We need the fixed anchor for the lift cylinder of a small crawler tiller. The cylinder pulls on it with up to 12.3 kN, backward and 30 degrees upward, a direction that hardly changes over the stroke.

Take the top front edge of the frame's 60 mm square cross tube as datum. The cylinder's 20 mm pin lies 51 mm ahead of it and 132 mm above it. To the right stands an upright frame plate, whose front corner lies 20 mm ahead of the datum and 15 mm above it. The cylinder ends in a fork whose slot is 18 mm wide, centred 8.5 mm inboard of that plate's inner face, and open to 43 mm from the pin toward the barrel.

Tube and plate are weldable steel. The post lives in mud and wash water. 500 a year.

The pull acts 132 mm above the tube, so this is a short bracket in bending, and all its load lies in one plane. A flat plate does that: S235, 15 mm thick, laser-cut and welded. Against the frame plate it leaves 0.5 and 2.5 mm in the fork's slot.

The foot hooks over the tube. It stands on 55 mm of the top and runs 55 mm down the front, so the welds lie on two faces at right angles, with the frame plate as a third.

From there the plate tapers to the pin. Level with the frame plate's front corner, 15 mm above the tube, it is 96 mm wide. The moment there is about 1.55 kN m, and 15 × 96² / 6 = 23,000 mm³ gives 67 MPa, against a yield of 235.

The eye has a radius of 25 mm, well inside the slot's 43. Its hole is 20.2 mm, reamed, and the pin presses on it with 12,300 / (15 × 20) = 41 MPa.

The model, in CadQuery:

```python
"""Cylinder post. It stands on the cross tube and lies against the frame plate, and is welded to both.

x points forward, y up and z to the right. The tube's top front edge is at x = 500, y = 225, and the frame plate's inner face at z = 15.
"""

import math
import cadquery as cq


def polar(centre, radius, angle):
    return centre[0] + radius * math.cos(math.radians(angle)), centre[1] + radius * math.sin(math.radians(angle))


BEAM = 60
BEAM_Z = 195
BEAM_TOP = BEAM_Z + BEAM / 2
CROSS_Y = (470, 850)
PIVOT = (200, 440)
ARM_T = 15
HORN = 112
HORN_ANGLE = 38
HORN_PIN = polar(PIVOT, HORN, HORN_ANGLE)
RAM_CLOSED = 300
RAM_OUT = 3
RAM_ANGLE = 150
RAM_PIN = polar(HORN_PIN, -(RAM_CLOSED + RAM_OUT), RAM_ANGLE)

front = CROSS_Y[0] + BEAM / 2
post = (
    cq.Workplane("XY")
    .polyline([(front - 55, BEAM_TOP), (front, BEAM_TOP), (front, 170), (front + 35, 170), polar(RAM_PIN, 24, -15), polar(RAM_PIN, 24, 145)])
    .close()
    .extrude(ARM_T)
    .moveTo(*RAM_PIN)
    .circle(50 / 2)
    .extrude(ARM_T)
    .moveTo(*RAM_PIN)
    .circle(20.2 / 2)
    .cutBlind(ARM_T)
)

result = post
```
